A small cap has to keep each wheel on its fixed axle and finish the hub's face, which everyone sees. The product is a pool cleaning robot that spends its life in sun and chlorinated water.

Measure outward from the end face of the axle, which is 10 mm thick and tapped M4. The turning hub surrounds it with a 15.1 mm bore. The hub's outer face has a recess 23 mm across, with its floor at 3.0 mm and its rim at 4.0 mm. The fixing is an M4 x 12 pan-head screw, head 8 mm across, with a locking patch. It needs at least 6 mm of thread in the axle, which is tapped 11 mm deep.

The screw will be pulled tight, yet the wheel must still turn freely. When the robot slews, the wheel pushes outward with up to 7 N. Four a robot, 80,000 a year.

If the screw clamped the cap on the wheel, the wheel would bind. So the cap stands on the axle instead: a boss 12 mm across and 3.3 mm long reaches through the hub's bore to the axle's end. The screw's force goes straight down it, and the flange stays 0.3 mm clear of the recess floor as long as the plastic is not crushed. That limits the screw's torque. Its head bears on 35 mm² round the 4.4 mm hole. At the 2 N m usual for a stainless M4 it would press with about 2.5 kN, or 71 MPa, and ASA yields at about 45 MPa. So the screw is driven to 0.4 N m over the drag of its locking patch, which gives about 500 N and 14 MPa. The patch keeps it from working loose.

The flange is 22 mm across and 3 mm thick. It overlaps the hub by more than 3 mm all round, ample for 7 N, and leaves 0.5 mm at the recess's edge. A 1.5 mm radius rounds its outer edge.

The screw head sits 2 mm deep in an 8.8 mm counterbore. That leaves 4.3 mm of plastic under it and 7.7 mm of thread in the axle.

I mould it in ASA, which keeps its colour in the sun, parted and gated on its rim.

The model, in CadQuery:

```python
"""Hub cap. It stands on the axle's end, and keeps the wheel on."""

import math
import cadquery as cq

WHEEL_X = 162
WHEEL_W = 26
BUSH_D = 14
CAP_D, CAP_SUNK, CAP_T = 22, 1, 3
AXLE_END_X = 184


def tan(angle):
    return math.tan(math.radians(angle))


def hanging(d, height):
    """A drafted post that hangs down to z = 0, d across at its foot."""
    return cq.Solid.makeCone(d / 2, d / 2 + height * tan(0.7), height)


CAP_Z = WHEEL_X + WHEEL_W - CAP_SUNK + 0.3 - AXLE_END_X
CAP_SEAT = CAP_Z + CAP_T - 2

cap = (
    cq.Workplane("XY", origin=(0, 0, CAP_Z))
    .circle(CAP_D / 2)
    .extrude(CAP_T)
    .union(cq.Workplane(obj=hanging(BUSH_D - 2, CAP_Z)))
    .faces(">Z")
    .edges()
    .fillet(1.5)
    .faces(">Z")
    .workplane()
    .cboreHole(2 * 2.2, 2 * 4.4, CAP_Z + CAP_T - CAP_SEAT)
)

result = cap
```
